This is the body of a spindle cartridge, 200 a year. Its 90 mm barrel lies in an H7 saddle; the barrel's front end is datum. Two angular contact bearings, 40 x 68 x 15, sit at 14 ahead to 1 behind and at 55 to 70 behind, with a 54 mm spacer between their outer rings. A cap with an 84 mm skirt slips over the front, clamps the front outer ring with six M4 screws on a 76 mm circle, one of them at the bottom, and seals on an 81 x 1.5 O-ring. At 79 behind, the barrel meets a wall with six M5 screws on a 78 mm circle, two of them level with the axis. Two M8 screws enter from below, 26 and 44 behind. A 59.4 mm ring spins behind the rear bearing. The front bearing carries 800 N sideways, and thrust is 800 N rearwards. Expect a 30 K rise; the outer rings must keep their fit.

Heat picks the material. Aluminium would open by about 0.022 mm more than the bearing rings over 30 K, so I use C45 steel, which grows with them. It is turned from tube, stress relieved, ground and blackened.

One 68 mm H5 bore takes both bearings, ground in one holding so that the seats share an axis. It ends at a shoulder with a 60 mm hole, which stops the outer rings and leaves the spinning ring 0.3 mm all round.

At the front, an 84 mm neck reaches forward round the first bearing. It stops 0.8 mm short of the bearing's face, so the cap presses on the ring and not on the neck. The O-ring groove is 2 mm wide and 1.1 mm deep. The M8 threads go through the wall between the bearings. A 5 mm hole in the barrel takes a pin, to turn the cartridge until its threads meet the screws.

CAD program (FreeCAD, mm):

```python
"""Housing. The origin is on the axis at the barrel's front end; z runs rearward and +y points down."""

import FreeCAD as App
import Part
from FreeCAD import Vector
from math import cos, radians, sin

SLIP = 0.03
EDGE, LEAD_IN = 0.5, 1.5  # chamfer, and its length where the O-ring passes
PITCH = {4: 0.7, 5: 0.8, 6: 1, 8: 1.25}
PAD_Y = 77
RECESS_L = 2
SADDLE_SCREWS = [(0, 26), (0, 44)]
BEARING = (40, 68, 15)
BEARING_Y = -14
SPACER_L = 54
SHOULDER_BORE = 60
SPACER_Y = BEARING_Y + BEARING[2]
REAR_Y = SPACER_Y + SPACER_L
THRUST_Y = REAR_Y + BEARING[2]
HOUSING_D = 90
HOUSING_L = PAD_Y + RECESS_L
TOMMY_D, TOMMY_Y, TOMMY_ANGLE = 5, 66, 15
MOUNT_PCD, MOUNT_DEEP, CAP_DEEP = 78, 12, 6.5
CAP_PCD = 76
NECK_D, CAP_GAP = 84, 0.8  # the gap lets the cap clamp the outer rings of the narrowest pair
NECK_Y = BEARING_Y + CAP_GAP
GLAND_W = 2
GLAND_DEEP = 1.15
GLAND_Y = -5
UP, DOWN = Vector(0, 0, 1), Vector(0, 0, -1)


def circle_of(pcd, n=6, start=30):
    return [(pcd / 2 * cos(radians(start + 360 * k / n)), pcd / 2 * sin(radians(start + 360 * k / n))) for k in range(n)]


MOUNT_SCREWS = circle_of(MOUNT_PCD, start=0)  # two stand level with the axis


def section(points):
    """Half section of a turned piece, from (radius, z)."""
    return Part.Face(Part.makePolygon([Vector(r, 0, z) for r, z in points + points[:1]]))


def tapped(d, deep, place, way):
    """Blind thread from place along way, drilled three pitches deeper."""
    return [Part.makeCylinder(d / 2, deep, place, way),
            Part.makeCylinder((d - PITCH[d]) / 2, deep + 3 * PITCH[d], place, way)]


def housing_profiles(stock=0):
    """Outside and inside from the front, with grinding stock. The neck takes the front bearing forward under the cap."""
    r, neck, seat = HOUSING_D / 2, NECK_D / 2 - SLIP, BEARING[1] / 2
    return ([(neck - EDGE, NECK_Y), (neck, NECK_Y + LEAD_IN), (neck, 0), (r - 1, 0), (r + stock, 1 + stock)],
            [(seat + EDGE / 2, NECK_Y), (seat - stock, NECK_Y + EDGE / 2 + stock), (seat - stock, THRUST_Y - stock), (SHOULDER_BORE / 2, THRUST_Y - stock)])


r, (outside, inside) = HOUSING_D / 2, housing_profiles()

# one H5 bore for both 7008; h6 outside
profile = section(outside + [(r, HOUSING_L - EDGE), (r - EDGE, HOUSING_L), (SHOULDER_BORE / 2, HOUSING_L)] + inside[::-1])
housing = profile.revolve(Vector(0, 0, 0), UP, 360)

gland = Part.makeCylinder(r, GLAND_W, Vector(0, 0, GLAND_Y))
gland = gland.cut(Part.makeCylinder(NECK_D / 2 - GLAND_DEEP, GLAND_W, Vector(0, 0, GLAND_Y)))
housing = housing.cut(gland)

holes = []
for x, y in circle_of(CAP_PCD):
    holes += tapped(4, CAP_DEEP, Vector(x, y, NECK_Y), UP)
for x, y in MOUNT_SCREWS:
    holes += tapped(5, MOUNT_DEEP, Vector(x, y, HOUSING_L), DOWN)
for x, y in SADDLE_SCREWS:  # M8, between the bearings
    holes.append(Part.makeCylinder(8 / 2, r + 1, Vector(x, 0, y), Vector(0, 1, 0)))
# a pin turns the cartridge to meet its screws
tommy = Part.makeCylinder(TOMMY_D / 2, 2 * TOMMY_D, Vector(r - TOMMY_D, 0, TOMMY_Y), Vector(1, 0, 0))
holes.append(tommy.rotated(Vector(0, 0, 0), UP, -TOMMY_ANGLE))
housing = housing.cut(holes)

result = housing.removeSplitter()
Part.show(result)
```
